- The forearm of a small robot straddles its elbow drive. This part closes the undriven side and runs on a bearing there.
- Datum: elbow axis and the forearm's middle plane; "out" is measured from that plane to the right (−y), x forward, z up the arm.
- Bearing: 20 × 27 × 4 mm, starting 25 mm out, 1 mm beyond the drive's rear.
- Forearm base: end face 26 mm out, x ±18, z −60 to −46, with M4 threads at x ±11, z −53.
- Arm cover: a boss bears 32 mm out at x −16, z −43, for an M3 screw. Nothing may stand proud of that plane.
- Load: up to 450 N fore and aft at the bearing, if this side takes the whole couple of an 18 Nm twist.
- 200 a year; weight here loads the shoulder.

With faces at 26 and 32 mm the plate comes out 6 mm thick, and 6061-T6, milled, is ample. At the foot, 450 N × 53 mm bends a 36 × 6 mm section to about 18 MPa.

The bearing starts 1 mm further in than the forearm's face, so a 36 mm round boss rises 1 mm on the inside. That makes 7 mm at the seat: 4 for the bearing and 3 for the lip that stops it. A nose of 19 mm radius leaves 5.5 mm round the seat.

The two M4 heads are sunk 4 mm, flush with the outside, on 2 mm of metal. Being only 22 mm apart, they would see about 1.1 kN each in shear, 125 MPa, if friction gave nothing.

The outline swells at the rear just enough to take the cover's M3 thread.

The part in CadQuery (millimetres):

```python
"""Elbow idler cheek, about the elbow's axis; out is -Y."""

import math
import cadquery as cq

SMALL_LENGTH = 48
SEAT = 0.006
IDLER_BEARING = (20, 27, 4)  # 6704


def belt(workplane, *wheels):
    """The outline of a belt laid anticlockwise round circles (u, v, radius)."""
    normals = [
        math.atan2(b[1] - a[1], b[0] - a[0]) - math.acos((a[2] - b[2]) / math.dist(a[:2], b[:2]))
        for a, b in zip(wheels, wheels[1:] + wheels[:1])
    ]
    for k, (u, v, r) in enumerate(wheels):
        start = normals[k - 1]
        sweep = (normals[k] - start) % math.tau
        a, middle, b = [
            (u + r * math.cos(start + sweep * t), v + r * math.sin(start + sweep * t))
            for t in (0, 0.5, 1)
        ]
        workplane = workplane.lineTo(*a) if k else workplane.moveTo(*a)
        if r:
            workplane = workplane.threePointArc(middle, b)
    return workplane.close()


THREAD_D = 3
SCREW_CLEAR, SCREW_RECESS = 4.5, 7.6

ELBOW_CHEEK = (26, 32)
FOREARM_BASE = (-60, -46)
ELBOW_BASE_HALF = 18
COVER_HOLE = (-16, -43)
ELBOW_CHEEK_SCREWS = [(x, -53) for x in (-11, 11)]

half, (low, top) = ELBOW_BASE_HALF, FOREARM_BASE
inner, outer = ELBOW_CHEEK
face = SMALL_LENGTH / 2 + 1

cheek = belt(
    cq.Workplane("XZ", origin=(0, -inner, 0)),
    (0, 0, 19), (*COVER_HOLE, 6), (-half, low, 0), (half, low, 0), (half, top, 0),
).extrude(outer - inner)
cheek = cheek.union(cq.Workplane("XZ", origin=(0, -face, 0)).circle(36 / 2).extrude(inner - face))

# The threaded hole for the cover's screw
cheek = cheek.faces("<Y").workplane(origin=(0, 0, 0)).pushPoints([COVER_HOLE]).hole(THREAD_D)

# The idler bearing's seat with its lead-in chamfer
_, d, width = IDLER_BEARING
cheek = (
    cheek.faces(">Y").workplane(origin=(0, 0, 0))
    .pushPoints([(0, 0)])
    .cboreHole(d - 3, d - SEAT, width)
)
cheek = cheek.faces(">Y").edges(cq.selectors.RadiusNthSelector(0)).chamfer(0.5)

# Clearance holes, counterbored for the heads
cheek = (
    cheek.faces("<Y").workplane(origin=(0, 0, 0))
    .pushPoints(ELBOW_CHEEK_SCREWS)
    .cboreHole(SCREW_CLEAR, SCREW_RECESS, 4)
)

result = cheek
```
